I need the member that ties the middle post to the rear leg on each side of a welded machine base. Both uprights are 40 mm square steel tube, with 720 mm clear between their facing sides. There is one at two heights on each side, so 24 a year.

The upper one has its top at 975 mm above the floor and carries the edge of a machine bed: take 700 N at mid-span, and no more than 0.5 mm of sag. The lower one is centred at 600 mm. Two cover panels meet there, one ending at 593 and the next starting at 605, and both edges rest against its outer face, which must be flush with the uprights. Dry indoor hall.

The same member can do both jobs if its outer face is tall enough for the panel joint. A 40 mm square tube centred at 600 spans 580 to 620, so both panel edges land on it, and it sits flush with the 40 mm uprights.

I take S235 with a 4 mm wall. With 700 N in the middle of 720 mm the moment is 126 N m, and a section modulus of about 5500 mm³, with the vent hole taken out, gives 23 MPa. The sag is about 0.2 mm with the ends taken as free to turn; welded ends will do better.

It is sawn square to 720 mm, with no end preparation. Welding closes both ends, and the hot air inside would blow through the last of the bead. One 4.5 mm hole in the middle of the underside lets it out, where nobody sees it.

The part in OpenSCAD (millimetres):

```openscad
// Side rail.

$fn = 96;

LENGTH = 1250;
STEP = 450;
TUBE = 40;
TUBE_WALL = 4;
TUBE_R = 5;
VENT = 4.5;
HALF = TUBE / 2;
POST_Y = STEP + HALF;
REAR_Y = LENGTH - HALF;
eps = 0.1;

module rounded_square(w, h, r) {
    offset(r = r)
        square([w - 2 * r, h - 2 * r], center = true);
}

module tube(length, w = TUBE, h = TUBE, wall = TUBE_WALL, r = TUBE_R) {
    rotate([90, 0, 0])
        linear_extrude(height = length, center = true)
            difference() {
                rounded_square(w, h, r);
                rounded_square(w - 2 * wall, h - 2 * wall, r - wall);
            }
}

length = REAR_Y - POST_Y - TUBE;

difference() {
    tube(length);
    translate([0, 0, -HALF - eps])
        cylinder(d = VENT, h = TUBE_WALL + 2 * eps);
}
```
